A cleanroom wafer robot that stands through a work deck needs a top part that ties its three uprights together, covers the 278 mm deck opening without touching the deck, whose height strays by 1.6 mm, and bears the 29 kg robot when it is lifted in. With the deck's top and the robot's axis as datum (x right, y back), the uprights end 1 mm down: one of 110 x 20 mm with its front face at y = 94, and two of 40 x 10 mm centred at (-65, 88) and (-39, -119), turned 25 and 18 degrees clockwise; an 88 mm column slides through the middle, and sheet covers of 267 mm bore end 48 mm down. At 15 mm down, a lift screw's 26 x 8 mm bearing at (84, 47) must slide as the screw warms, and a buffer at (52, 26) strikes with up to 2,000 N; we build 20 a year.

Nearly every face here is round, so I turn the part from 6061 and mill only the seats for the uprights and the screw. 

The body is a disc 25 mm thick, which also meets the buffer. Its 286 mm rim overlaps the deck opening by 4 mm all round and stands 3 mm above the deck, more than the 1.6 mm by which that strays. The 90 mm bore leaves 1 mm round the column.

A skirt, 6 mm thick, hangs 45 mm below the disc to meet the covers, which end well below the deck. Flats for the uprights are milled from below and leave 11 mm of disc over their ends; screws enter the flats sideways.

The bearing seat is 9.5 mm deep, so the 8 mm bearing can rise by 1.5 mm. Two M8 threads take eye bolts, each lifting 29 x 9.81 / 2 = 142 N.

CAD program (FreeCAD, mm):

```python
"""Robot flange; z = 0 is the disc's underside, 15 mm below the deck's top."""

import FreeCAD as App
import Part
from FreeCAD import Vector

DECK_Z = 760
EYE_BOLTS = 132
CAN_D = 267
FLANGE_D, FLANGE_Z, FLANGE_T, DECK_GAP = 286, 745, 7, 3  # the rim stands clear of the deck, whose height strays by 1.6
FLANGE_SPIGOT = DECK_Z + DECK_GAP - FLANGE_Z
SKIRT_H, SKIRT_T, SHELL_LAP = 45, 6, 12  # the skirt lets the shells be short enough to pass between the frame's rails
SPINE_Y = 94
STAY_W, STAY_T = 40, 10
SCREW_AT = (84, 47)
SCREW_FLOAT = 1.5  # room over the screw's upper bearing, which slides in the flange
TURN_ANGLE = -138
REACH_ANGLE = -78
CHAIN_ANGLE = 155
CHAIN_R = 96
CHAIN_H = 19
CHAIN_BEND = 38
COLUMN_D = 88
SCREW_BEARING = (10, 26, 8)
UP = Vector(0, 0, 1)
DOWN = Vector(0, 0, -1)
RIGHT = Vector(1, 0, 0)
BACK = Vector(0, 1, 0)
FRONT = Vector(0, -1, 0)
BOTH = (-1, 1)


def turned(angle, x=0, y=0):
    """A place at x, y in a frame turned about the z axis."""
    rotation = App.Rotation(UP, angle)
    return App.Placement(rotation.multVec(Vector(x, y, 0)), rotation)


def drill(at, out, d, depth, frame=App.Placement()):
    """A hole's cylinder, from a place on a face; out points out of the face."""
    return Part.makeCylinder(d / 2, depth, frame.multVec(at), frame.Rotation.multVec(out * -1))


CHAIN_OUT = CHAIN_BEND + CHAIN_H / 2
STAYS = [turned(CHAIN_ANGLE, CHAIN_R, -CHAIN_OUT - STAY_T / 2), turned((TURN_ANGLE + REACH_ANGLE) / 2 + 90, 0, -125)]
TENON = 14  # spine and stays reach into the flange
SHELL_ANGLES = {"Front": (270, (-50, 50)), "Left": (150, (-5, 50)), "Right": (30, (-50, 5))}  # each shell's middle, and its screws from there
SHELL_LEVEL = -SKIRT_H + SHELL_LAP / 2
SKIRT_COVER = 90  # closes the skirt where the flats behind the spine cut it

top, bore = FLANGE_SPIGOT + FLANGE_T, COLUMN_D / 2 + 1
skirt = [(CAN_D / 2 - SKIRT_T, 0), (CAN_D / 2 - SKIRT_T, -SKIRT_H), (CAN_D / 2, -SKIRT_H)]
section = [(bore, 0), *skirt, (CAN_D / 2, FLANGE_SPIGOT), (FLANGE_D / 2, FLANGE_SPIGOT), (FLANGE_D / 2, top - 2), (FLANGE_D / 2 - 2, top), (bore, top)]
profile = Part.makePolygon([Vector(r, 0, z) for r, z in section + section[:1]])
flange = Part.Face(profile).revolve(Vector(0, 0, 0), UP, 360)

# flats for the spine and the stays
cuts = [Part.makeBox(CAN_D, CAN_D / 2 - SPINE_Y + 1, SKIRT_H + TENON, Vector(-CAN_D / 2, SPINE_Y, -SKIRT_H))]
pocket = Part.makeBox(STAY_W + 14, 40, SKIRT_H + TENON, Vector(-STAY_W / 2 - 7, STAY_T / 2 - 40, -SKIRT_H))
pocket = pocket.makeFillet(6.5, [e for e in pocket.Edges if e.BoundBox.ZLength > 1])
cuts += [pocket.transformed(stay.toMatrix()) for stay in STAYS]

cuts += [drill(Vector(x, SPINE_Y, 7), BACK, 6, 15) for x in (-20, 0, 20)]
cuts += [drill(Vector(s * 12, STAY_T / 2, 7), FRONT, 5, 14, stay) for stay in STAYS for s in BOTH]

screw = Vector(*SCREW_AT, 0)
cuts.append(drill(screw, DOWN, SCREW_BEARING[1], SCREW_BEARING[2] + SCREW_FLOAT))  # H7
cuts.append(Part.makeCone(SCREW_BEARING[1] / 2 + 0.5, SCREW_BEARING[1] / 2, 0.5, screw))
cuts.append(drill(screw, DOWN, 20, SCREW_BEARING[2] + SCREW_FLOAT + 4))

skirt_holes = [(middle + a, SHELL_LEVEL) for middle, angles in SHELL_ANGLES.values() for a in angles]
skirt_holes += [(SKIRT_COVER + s * 55, -8) for s in BOTH]
cuts += [drill(Vector(CAN_D / 2 + 1, 0, z), RIGHT, 4, SKIRT_T + 2, turned(angle)) for angle, z in skirt_holes]

cuts += [drill(Vector(0, s * EYE_BOLTS / 2, top), UP, 8, 18) for s in BOTH]  # for two eye bolts, DIN 580; plugged in use

for tool in cuts:
    flange = flange.cut(tool)

result = flange.removeSplitter()
Part.show(result)
```
